The sloping front wall of a vacuum lid, through which the operator watches cells up to 202 mm wide. 120 a year.
- Datum: middle of the outer face, on a line 4.5 above the deck; y runs up the slope, which leans back 20°.
- Joined airtight to 6061 plates: a rim whose top lies 11 above the deck, two side walls with outer faces 400 apart, and a top 12 thick whose upper face is 216 above the deck.
- Window: clear plate 284 × 150, its middle at y 120. Twelve M5 screws: x 0, ±66 and ±132 at 62 above and below the middle, and x ±132 level with it.
- Window gasket: O-ring 215 × 3.5.
- Switch magnet: two M4 screws at x 170 and 192, y 17.
- Load: 95 kPa from outside, 2.4 kN of it on the window.

The plate must be airtight, weldable to its neighbours and stiff round a large hole, so it is milled from 12 mm 6061.

The opening is 228 × 88, wider than the widest cell. The gasket's groove runs round it on a line of 245 × 105 with R8 corners. That line is 2 × (229 + 89) + 2π × 8 = 686 mm long, as is the ring's own: π × 218.5. At 2.7 deep the groove squeezes the cord (3.5 − 2.7) / 3.5 = 23%.

All threads lie outside the groove or away from the window, and are blind: 8.2 mm of thread, with more than 2.5 mm of metal left behind.

Beside the opening, about 65 mm of full section remains outside groove and thread. If that band carried half the front alone, it would see 0.095 × 188 × 205² / 8 = 94,000 N mm, or 94,000 × 6 / (65 × 12²) = 60 MPa. The side walls relieve it.

Top and bottom edges are cut at 20° to lie level on the rim and with the lid's top.

CAD program (FreeCAD, mm):

```python
"""Lid front. The sloping plate, outer face on z = 0; y runs up the slope from a line 4.5 above the deck, and the outer face begins at y 6.9, on the rim."""

import math

import FreeCAD as App
import Part
from FreeCAD import Vector

BOTH = (-1, 1)
PITCH = {4: 0.7, 5: 0.8}
LID_W = 400
LID_H = 216
LID_LEAN = 20
LID_LAND = 4.5
WALL = 12
RIM_STOCK = 1
RIM_H = WALL - RIM_STOCK
WALL_THREAD = 8.2  # blind, so that the lid stays tight
WINDOW_UP = 120
OPENING_W, OPENING_H, OPENING_R = 228, 88, 3.5
WINDOW_PITCH = 66
WINDOW_ROW = 62
WINDOW_SCREWS = [(i * WINDOW_PITCH, j * WINDOW_ROW) for j in (-1, 0, 1) for i in range(-2, 3) if j or abs(i) == 2]
GASKET_LINE = (245, 105, 8)
GASKET_GROOVE = (4.4, 2.7)
LID_SWITCH = (181, 37)
MAGNET_UP = 17
MAGNET_SCREW = 11


def drilled(shape, places, d, depth):
    return shape.cut([Part.makeCylinder(d / 2, depth, Vector(x, y, -depth)) for x, y in places])


def thread_core(d):
    return round(d - PITCH[d], 1)


def tapped(shape, places, d, depth):
    """Blind threads, with the core drilled on for the tap's lead."""
    shape = drilled(shape, places, d, depth)
    return drilled(shape, places, thread_core(d), depth + 1.5 * PITCH[d])


def rounded_block(centre, w, h, r, depth):
    """A block with rounded upright edges, from z = 0 down."""
    x, y = centre
    block = Part.makeBox(w, h, depth, Vector(x - w / 2, y - h / 2, -depth))
    return block.makeFillet(r, [e for e in block.Edges if e.BoundBox.ZLength > depth / 2])


def seal_groove(centre, line, groove):
    """A groove (width, depth) in the face z = 0, along a rounded rectangle (width, height, radius)."""
    (w, h, r), (width, depth) = line, groove
    outer = rounded_block(centre, w + width, h + width, r + width / 2, depth)
    inner = rounded_block(centre, w - width, h - width, r - width / 2, depth)
    return outer.cut(inner)


def outer_front(height):
    """How far the outside of the lid's front lies behind its front edge, at a height above the deck."""
    return (height - LID_LAND) * math.tan(math.radians(LID_LEAN))


def inner_front(height):
    return outer_front(height) + WALL / math.cos(math.radians(LID_LEAN))


foot, rise = RIM_H - LID_LAND, LID_H - LID_LAND
section = [(outer_front(RIM_H), foot), (inner_front(RIM_H), foot), (inner_front(LID_H), rise), (outer_front(LID_H), rise)]
profile = Part.Face(Part.makePolygon([Vector(-LID_W / 2, y, z) for y, z in section + section[:1]]))
profile.rotate(Vector(0, 0, 0), Vector(1, 0, 0), LID_LEAN - 90)
plate = profile.extrude(Vector(LID_W, 0, 0))

plate = plate.cut(rounded_block((0, WINDOW_UP), OPENING_W, OPENING_H, OPENING_R, WALL))
plate = plate.cut(seal_groove((0, WINDOW_UP), GASKET_LINE, GASKET_GROOVE))
plate = tapped(plate, [(x, WINDOW_UP + y) for x, y in WINDOW_SCREWS], 5, WALL_THREAD)
plate = tapped(plate, [(LID_SWITCH[0] + s * MAGNET_SCREW, MAGNET_UP) for s in BOTH], 4, WALL_THREAD)

result = plate.removeSplitter()
Part.show(result)
```
